On an upright pinion shaft, something has to carry the clamping force from a reducer's hub to the inner ring of a roller bearing above it.

With the hub's top face as zero, the bearing's inner ring starts 7 mm up. The hub has a 42 mm bore and is 64 mm across. The inner ring has a 55 mm bore and is 65 mm across. Between them the shaft widens from 42 to 55 mm, beginning 1 mm above the hub and ending at 4 mm. The surrounding housing has a 90 mm bore.

An M12 bolt in the shaft's end draws the stack together with about 40 kN. All of it turns as one, below 2 rpm. The bearing must not be tilted by its support. Grease may be present. 120 a year.

The force should pass as a straight column, so I make a plain ring 64 mm across, the same as the hub and within the bearing's inner ring. It stays 13 mm clear of the housing.

The bore is 55.2 mm. That passes over the widening of the shaft and slides onto the 55 mm seat, whose lowest 3 mm centre the ring. It can't jam on the taper, and the clamping force goes to the bearing alone.

The wall is then 4.4 mm, with an area of 824 mm². At 40 kN the stress is about 49 MPa, low for C45.

Its length is 7 mm. What matters most is that the ends are parallel, so that the inner ring sits square. The ring is turned from tube, which wastes little material, and both ends are faced. A film of oil is enough protection.

The part in CadQuery (millimetres):

```python
"""Bearing spacer."""

import cadquery as cq

DECK_TOP = 47
DECK_T = 20
DECK_BOTTOM = DECK_TOP - DECK_T
WORM_110_WIDTH, WORM_110_HUB = 144, 155
RING_HEIGHT = 56
RING_Z = 45
RING_TOP = RING_Z + RING_HEIGHT
TABLE_FACE, TABLE_NECK = 45, 2  # length of the pinion's teeth, and of the neck between them and the bearing
ADAPTER_T = 18
ROLLER_WIDTH = 31  # BS2-2211, the sealed 22211
FACING_DEPTH = 1.5
SHOULDER_D = 64
SPACER_BORE = 55.2
ADAPTER_Z = DECK_BOTTOM + FACING_DEPTH - ADAPTER_T
TABLE_DRIVE_Z = ADAPTER_Z - WORM_110_WIDTH / 2
TEETH_Z = RING_TOP - TABLE_FACE
ROLLER_TOP = TEETH_Z - TABLE_NECK
ROLLER_Z = ROLLER_TOP - ROLLER_WIDTH
SPACER_Z = TABLE_DRIVE_Z + WORM_110_HUB / 2
SPACER_LENGTH = ROLLER_Z - SPACER_Z

spacer = (
    cq.Workplane("XY")
    .circle(SHOULDER_D / 2)
    .circle(SPACER_BORE / 2)
    .extrude(SPACER_LENGTH)
)

result = spacer
```
